A rental robot's 3 kg battery must stay down on its foam pad over door strips and in vans, yet come out without tools. This part holds it from above. Datum: the rear of the robot's column, taken on the heads of its rivet nuts, which stand 1 mm proud of its face and carry the part, at the height of the battery's top; distances run rearward.
- On the column, two M4 threads 70 mm apart and 20 mm up, for knurled thumb screws.
- The battery's top begins at 13 mm. Its handle, which must stay free, begins at 46 mm.
- Upward jolt: 90 N, three times the battery's weight.
- The battery's height and the pad's squeeze vary by a few millimetres.
- Staff handle the part with bare hands.
- Needed: 200 a year.

An angle does this with one bend: one leg against the column, the other over the battery. The lower leg reaches 40 mm, so it covers 27 mm of the battery and stops 6 mm short of the handle.

With 90 N at its very tip, the 94 mm wide leg bends with 3.6 N m. In 1.5 mm steel that is 102 MPa, and 113 MPa where the screw slots narrow the other leg, still under half the yield of S235. Aluminium sheet this thin would be closer to its limit.

The upright leg is 33 mm high. Its screw holes are vertical slots, 4.5 mm wide with 6 mm between end centres. The clamp can therefore be pressed down on the battery by hand and then fixed, whatever the pad's height that day. The four free corners have 5 mm radii for the sake of fingers. The blank is laser-cut, deburred on both faces so that no edge cuts a hand, bent and powder-coated.

The model, in FreeCAD:

```python
"""Battery clamp. An angle on the rear uprights; its slots let it be pressed down on the battery. The origin lies in the corner of its two outer faces."""

import math

import FreeCAD as App
import Part
from FreeCAD import Vector

BOX_T = 1.5
CLAMP_W, CLAMP_REACH, CLAMP_RISE, CLAMP_SLOT = 94, 40, 20, 6
UPRIGHT_AT = 35
CLEAR = {3: 3.4, 4: 4.5, 5: 5.5, 6: 6.6, 8: 9}  # clearance holes
SIDES = (1, -1)


def bent(reach, height, thickness, y):
    """The section of a sheet that is bent up at its end, with an inside radius of one thickness."""
    inner, outer = thickness, 2 * thickness
    c = math.sqrt(0.5)

    def at(x, z):
        return Vector(x, y, z)

    return Part.Face(Part.Wire([
        Part.LineSegment(at(-reach, 0), at(-outer, 0)).toShape(),
        Part.Arc(at(-outer, 0), at(-outer + outer * c, outer - outer * c), at(0, outer)).toShape(),
        Part.LineSegment(at(0, outer), at(0, height)).toShape(),
        Part.LineSegment(at(0, height), at(-thickness, height)).toShape(),
        Part.LineSegment(at(-thickness, height), at(-thickness, outer)).toShape(),
        Part.Arc(at(-thickness, outer), at(-outer + inner * c, outer - inner * c), at(-outer, thickness)).toShape(),
        Part.LineSegment(at(-outer, thickness), at(-reach, thickness)).toShape(),
        Part.LineSegment(at(-reach, thickness), at(-reach, 0)).toShape(),
    ]))


def slot(y, z, length, width):
    """An upright slot through the rear sheet; the length is between the centres of its ends."""
    r, low, high = width / 2, z - length / 2, z + length / 2
    wire = Part.Wire([
        Part.LineSegment(Vector(0, y + r, low), Vector(0, y + r, high)).toShape(),
        Part.Arc(Vector(0, y + r, high), Vector(0, y, high + r), Vector(0, y - r, high)).toShape(),
        Part.LineSegment(Vector(0, y - r, high), Vector(0, y - r, low)).toShape(),
        Part.Arc(Vector(0, y - r, low), Vector(0, y, low - r), Vector(0, y + r, low)).toShape(),
    ])
    return Part.Face(wire).extrude(Vector(-BOX_T, 0, 0))


top = CLAMP_RISE + 13
part = bent(CLAMP_REACH, top, BOX_T, -CLAMP_W / 2).extrude(Vector(0, CLAMP_W, 0))

# the free corners of both flanges
corners = [
    e for e in part.Edges
    if abs(abs(e.CenterOfMass.y) - CLAMP_W / 2) < 0.01
    and (abs(e.CenterOfMass.z - top) < 0.01 or abs(e.CenterOfMass.x + CLAMP_REACH) < 0.01)
]
part = part.makeFillet(5, corners)

part = part.cut([slot(s * UPRIGHT_AT, CLAMP_RISE, CLAMP_SLOT, CLEAR[4]) for s in SIDES])

result = part
Part.show(result)
```
